This is the main member of a log crane's stabiliser leg, which swings on a pivot and ends in a ski-shaped foot. Take the pivot's axis as datum, with the leg pointing 36° below horizontal. A 70 mm round boss surrounds the pivot. Two cheek plates, 100 mm apart inside, join the boss to the member's sides. Lugs for the leg's cylinder stand on its back, which lies 26 mm below a line through the pivot parallel to the leg. The foot's flat top is horizontal, 533 mm below the pivot, and runs from about 515 to 930 mm out. In the worst lift the leg is pulled with 165 kN along the line through the pivot. It works in rain and mud, and 240 are needed a year.

The pull does not run through the member's middle, so it bends as well as stretches. I take a stock hot-finished tube in S355, 100 mm wide to fill the space between the cheeks, 100 mm deep, with a 10 mm wall. Its axis then lies 76 mm off the pull: 165 kN × 76 mm is 12.5 kNm, or about 136 MPa, plus 47 MPa of direct tension. The back sees the sum, about 183 MPa.

A tube 90 mm deep with a 12.5 mm wall would see about 180 MPa, hardly less. But 100 × 90 × 12.5 is not a stock size, and 240 legs would take only about 6 t a year, too little to have it rolled. The deeper tube's underside meets the foot 17 mm further in, 519 mm out. That is only 4 mm from the foot's upturned end, which leaves no room for the weld. So I ask the foot's designer to begin its flat 17 mm further in too, at about 498 mm.

Sawing gives the whole form. The upper end is mitred at 22°, so that the back runs up to the boss and can be welded to it. The lower end is cut to lie flat on the foot. Water would collect at that end, so a half-round notch of 10 mm radius in the cut edge of one side wall drains it, right down to the foot. The weld to the foot leaves it open. It is in the middle of the wall, where the bending adds no stress. A 10 mm hole drilled square to the sloping underside, 25 mm from the cut, would have its inner lip 20 mm above the foot, and about 0.2 l of water would stay in.

The part in build123d (millimetres):

```python
"""Leg tube. Z runs down its axis to the foot, from the point square below the pivot and 76 mm off it; +X is toward its back."""

from math import atan2, cos, degrees, radians, sin, sqrt, tan
from build123d import *

def turned(point, angle, about=(0, 0)):
    """A point of a link that stands at that angle on its pivot."""
    c, s = cos(radians(angle)), sin(radians(angle))
    return about[0] + point[0] * c - point[1] * s, about[1] + point[0] * s + point[1] * c


def heading(a, b):
    return degrees(atan2(b[1] - a[1], b[0] - a[0]))


BOSS_D = 70
LEG_PIVOT = (680, 558)
LEG_ANGLE = -36
LEG_H, LEG_W, LEG_WALL, LEG_CORNER, LEG_DROP = 100, 100, 10, 15, 76  # stock tube, hot-finished
LEG_MITRE = -22  # between the cheeks, the tube's back runs up to the pivot's boss and is welded to it
LEG_FROM = sqrt((BOSS_D / 2) ** 2 - (LEG_DROP - LEG_H / 2) ** 2) - LEG_H / 2 * tan(radians(LEG_MITRE))
LEG_NOTCH = 10  # radius; lets the rain out at the foot, where the weld leaves it open
FOOT_T = 10
FOOT_Z = 15
FOOT_TOP = FOOT_Z + FOOT_T
LEG_END = (LEG_PIVOT[1] - FOOT_TOP - LEG_DROP * cos(radians(LEG_ANGLE))) / sin(radians(-LEG_ANGLE))


def hollow_section(w, h, wall, r):
    with BuildSketch() as sketch:
        RectangleRounded(w, h, r)
        RectangleRounded(w - 2 * wall, h - 2 * wall, r - wall, mode=Mode.SUBTRACT)
    return sketch.sketch


def half_section(*steps):
    """The section of a turned piece about Z, through corners (diameter, z) or (diameter, z, chamfer)."""
    corners, points = [(s[0] / 2, s[1]) for s in steps], []
    for k, (step, corner) in enumerate(zip(steps, corners)):
        sides = corners[k - 1], corners[(k + 1) % len(corners)]
        points += [turned((step[2], 0), heading(corner, side), corner) for side in sides] if len(step) == 3 else [corner]
    with BuildSketch(Plane.XZ) as sketch:
        Polygon(*points, align=None)
    return sketch.sketch


def drilled(d, at, along, depth, point=False):
    """A hole from that place; a blind one ends in the drill's point."""
    tip = d / 2 / tan(radians(59)) * point
    plane = Plane(at, z_dir=along)
    revolve(plane * half_section((0, 0), (d, 0), (d, depth), (0, depth + tip)), Axis(at, along), mode=Mode.SUBTRACT)


rake = tan(radians(90 + LEG_ANGLE))
with BuildPart() as p:
    extrude(hollow_section(LEG_H, LEG_W, LEG_WALL, LEG_CORNER), LEG_END + LEG_H)
    split(bisect_by=Plane((0, 0, LEG_FROM), z_dir=(-tan(radians(LEG_MITRE)), 0, 1)), keep=Keep.TOP)
    split(bisect_by=Plane((0, 0, LEG_END), z_dir=(-rake, 0, 1)), keep=Keep.BOTTOM)
    drilled(2 * LEG_NOTCH, (0, LEG_W / 2, LEG_END), (0, -1, 0), LEG_WALL)  # centred on the cut edge, so half of it is left

result = p.part
```
